Centre section of a micro servo's body; it carries motor, shafts and sensor. Z is up from the servo's underside, X from the body's centre.

- Outline 22.7 x 12.5 at Z 5. A cover closes it there, with two tongues 16 x 0.45 x 0.6 high at Y ±5.375.
- A gear housing with 1.1 walls sits on it at Z 15.9 and must be located sideways.
- Four 1 mm screws pass through, 19.8 x 9.6 apart.
- Motor at X -6.2: 10 across, 8 over flats along X, face at Z 14.8, nose 4 x 0.8.
- Fixed gear pin, 1.2, at X -0.5, foot at Z 14.1. A 9.64 wheel turns on it, Z 16.1 to 17.1.
- Turning shaft, 1.47, at X 5.3, 19 N sideways; its 3 mm collar rests at Z 17.35.
- Potentiometer top at Z 12.8; lugs 3 x 0.9 at X 5.3, Y ±4.35 reach Z 15.7.
- Circuit board, top at Z 6.8, reaches X -2.
- Shaft positions within 0.04. 500,000 a year.

Three shaft positions within 0.04 mm at this volume point to a moulding with its critical holes finished afterwards. The case is ABS with 1.1 mm walls and 0.5° draft. The pin's seat is moulded 0.02 tight; the motor's nose seat and the 1.5 mm shaft bearing are reamed from it.

A 1.1 mm deck carries the motor, the shafts and the potentiometer. Below it, a 1.2 mm partition keys the motor's flat and stops at Z 7.5, above the board. Ribs reach down to the potentiometer, and crush ribs in the lug slots squeeze each lug by 0.1 at both ends, so the fit needs no tight slot.

The shaft's post rises to the collar at Z 17.35. The wheel's tips pass only 0.25 from the shaft, so no wall fits between them: the post is cut flat there and its bore is open on that side. The bore is a full ring through the deck.

Lips 0.9 high locate the gear housing. They stop short along the sides, where the wheel needs the width.

The part in CadQuery (millimetres):

```python
"""Middle case. stock: what the mould leaves in the two reamed seats, on the diameter."""

import math
import cadquery as cq

CASE_L = 22.7
CASE_W = 12.5
CORNER_R = 0.5
INSIDE_R = 0.3
WALL, ROOF, RIB, DRAFT = 1.1, 1.1, 1.1, 0.5
SEAM_Z = 5.0
DECK_Z = 15.9
LEAD_IN, BREAK = 0.2, 0.1  # chamfers
FIT = 0.1
RUN = 0.03
SCREW_PITCH = (19.8, 9.6)
SCREW_D = 1.0
SCREW_HOLE_D = SCREW_D + FIT
POST_D, LIP_T, LIP_H, LIP_PLAY, LIP_GAP = 2.7, 1.1, 0.9, 0.01, (-3.6, 7.4)
TONGUE_L, TONGUE_T, TONGUE_H = 16.0, 0.45, 0.6
CENTRES, MOTOR_CENTRES = 5.8, 5.7
OUTPUT_X = 5.3
PIN_X = OUTPUT_X - CENTRES
MOTOR_X = PIN_X - MOTOR_CENTRES

PIN_D = 1.2
PIN_Z = 14.1
PIN_BOSS_D = 2.8
PIN_PRESS = 0.02
SENSOR_BORE = 1.5
END_PLAY = 0.05
GEAR_1_Z = 16.1
GEAR_2_Z = 17.9
MOTOR_D = 10.0
MOTOR_FLATS = 8.0
MOTOR_NOSE_D = 4.0
MOTOR_Z, PARTITION_Z, PARTITION_T = DECK_Z - ROOF, 7.5, 1.2
POT_Z = 9.6
POT_T = 3.2
POT_W = 9.6
POT_LUG = (3.0, 0.9)
POT_RIB_Y = 2.6
CRUSH_RIB_R, CRUSH = 0.25, 0.1
COLLAR_T = 0.5
THRUST_POST_D = 3.8
THRUST_POST_FLAT = 0.55
COLLAR_Z = GEAR_2_Z - END_PLAY - COLLAR_T


def level(z, x=0):
    return cq.Workplane("XY", origin=(x, 0, z))


def lean(z):
    """How far the draft has drawn the case's walls in at height z."""
    return abs(z - SEAM_Z) * math.tan(math.radians(DRAFT))


def room_outline(z, inset=0):
    """The inside of the walls at height z, with a screw post in each corner."""
    return (
        cq.Sketch()
        .rect(CASE_L - 2 * (WALL + lean(z) + inset), CASE_W - 2 * (WALL + lean(z) + inset))
        .rarray(*SCREW_PITCH, 2, 2)
        .circle(POST_D / 2 + inset, mode="s")
        .reset()
        .clean()
    )


def case_room(mouth, end, inset=0):
    """The room inside the walls between two heights, with a rounded end."""
    return (
        level(mouth)
        .placeSketch(room_outline(mouth, inset))
        .extrude(end - mouth, taper=DRAFT)
        .edges("not <Z")
        .fillet(INSIDE_R)
    )


stock = 0

pot_top = POT_Z + POT_T
partition_x = MOTOR_X + (MOTOR_FLATS + RUN + PARTITION_T) / 2
outline = cq.Sketch().rect(CASE_L, CASE_W).vertices().fillet(CORNER_R).reset()
case = level(SEAM_Z).placeSketch(outline).extrude(DECK_Z - SEAM_Z, taper=DRAFT)

# Lips on the deck, round both ends; their rounded tops lead into the top case
case = case.union(case_room(DECK_Z, DECK_Z + LIP_H, LIP_PLAY))
between_lips = (
    room_outline(DECK_Z, LIP_T)
    .push([(sum(LIP_GAP) / 2, 0)])
    .rect(LIP_GAP[1] - LIP_GAP[0], CASE_W)
    .reset()
)
case = case.cut(level(DECK_Z).placeSketch(between_lips).extrude(2 * LIP_H))

case = case.cut(case_room(SEAM_Z, MOTOR_Z))

# Rebates for the cover's two tongues, on the inner half of the long walls
case = case.cut(
    level(SEAM_Z)
    .rarray(1, CASE_W - 2 * WALL + TONGUE_T, 1, 2)
    .rect(TONGUE_L + FIT, TONGUE_T + FIT)
    .extrude(TONGUE_H + FIT)
)

# Motor pocket: a partition against one flat; the long walls and the corner posts cradle the can
case = case.union(
    level(MOTOR_Z, partition_x)
    .rect(PARTITION_T, CASE_W - WALL)
    .extrude(PARTITION_Z - MOTOR_Z, taper=DRAFT)
)
can = (
    cq.Sketch()
    .circle((MOTOR_D + RUN) / 2 + lean(MOTOR_Z))
    .rect(MOTOR_FLATS + RUN + 2 * lean(MOTOR_Z), MOTOR_D - 2 * LEAD_IN, mode="i")
    .push([(MOTOR_D / 2, 0)])
    .rect(MOTOR_D, MOTOR_D, mode="s")
    .reset()
)
case = case.cut(level(SEAM_Z, MOTOR_X).placeSketch(can).extrude(MOTOR_Z - SEAM_Z, taper=DRAFT))

# Under the deck: ribs that the potentiometer lies on, and the gear pin's boss
rib_h = MOTOR_Z - pot_top
case = (
    case.union(
        level(pot_top, partition_x)
        .pushPoints([(0, side * POT_RIB_Y) for side in (-1, 1)])
        .box(CASE_L / 2 - WALL / 2 - partition_x, RIB, rib_h, centered=(False, True, False))
    )
    .union(level(pot_top, PIN_X).circle(PIN_BOSS_D / 2).extrude(rib_h))
    .union(
        level(pot_top, partition_x)
        .box(PIN_X - partition_x, RIB, rib_h, centered=(False, True, False))
    )
)

# On the deck: a thrust boss for gear 1, and the post under the sensor shaft's collar, cut back to clear gear 1
case = case.union(
    level(DECK_Z, PIN_X).circle(PIN_BOSS_D / 2).extrude(GEAR_1_Z - END_PLAY - DECK_Z)
)
thrust_post = (
    cq.Sketch()
    .circle(THRUST_POST_D / 2)
    .push([(-THRUST_POST_FLAT - THRUST_POST_D / 2, 0)])
    .rect(THRUST_POST_D, THRUST_POST_D, mode="s")
    .reset()
)
case = case.union(level(DECK_Z, OUTPUT_X).placeSketch(thrust_post).extrude(COLLAR_Z - DECK_Z))

# Seats: the motor's nose is a push fit, the gear pin is pressed, and the sensor shaft runs
nose_r, pin_r, sensor_r = (MOTOR_NOSE_D - stock) / 2, (PIN_D - PIN_PRESS) / 2, (SENSOR_BORE - stock) / 2
case = case.cut(level(MOTOR_Z, MOTOR_X).circle(nose_r).extrude(ROOF)).cut(
    cq.Workplane(
        obj=cq.Solid.makeCone(
            MOTOR_NOSE_D / 2 + LEAD_IN, nose_r, LEAD_IN + stock / 2, pnt=cq.Vector(MOTOR_X, 0, MOTOR_Z)
        )
    )
)
for x, r, lead, top, bottom in (
    (PIN_X, pin_r, BREAK, GEAR_1_Z - END_PLAY, PIN_Z),
    (OUTPUT_X, sensor_r, BREAK + stock / 2, COLLAR_Z, MOTOR_Z),
):
    case = case.cut(level(bottom, x).circle(r).extrude(top - bottom)).cut(
        cq.Workplane(obj=cq.Solid.makeCone(r, r + lead, lead, pnt=cq.Vector(x, 0, top - lead)))
    )

# Slots for the potentiometer's lugs; a crush rib at each end takes up the play without splitting the deck
slots = (
    cq.Sketch()
    .rarray(1, POT_W - POT_LUG[1], 1, 2)
    .rect(POT_LUG[0] + 2 * FIT, POT_LUG[1] + FIT)
    .reset()
    .rarray(POT_LUG[0] + 2 * (CRUSH_RIB_R - CRUSH), POT_W - POT_LUG[1], 2, 2)
    .circle(CRUSH_RIB_R, mode="s")
    .reset()
)
case = case.cut(level(MOTOR_Z, OUTPUT_X).placeSketch(slots).extrude(ROOF))

# Screw holes, which widen from half way up
half = (DECK_Z - SEAM_Z) / 2
mouth_r = SCREW_HOLE_D / 2 + lean(SEAM_Z + half)
for way in (1, -1):
    cone = cq.Solid.makeCone(SCREW_HOLE_D / 2, mouth_r, half, dir=cq.Vector(0, 0, way))
    case = case.cut(
        level(SEAM_Z + half)
        .rarray(*SCREW_PITCH, 2, 2)
        .eachpoint(lambda loc: cone.moved(loc), True)
    )

result = case
```
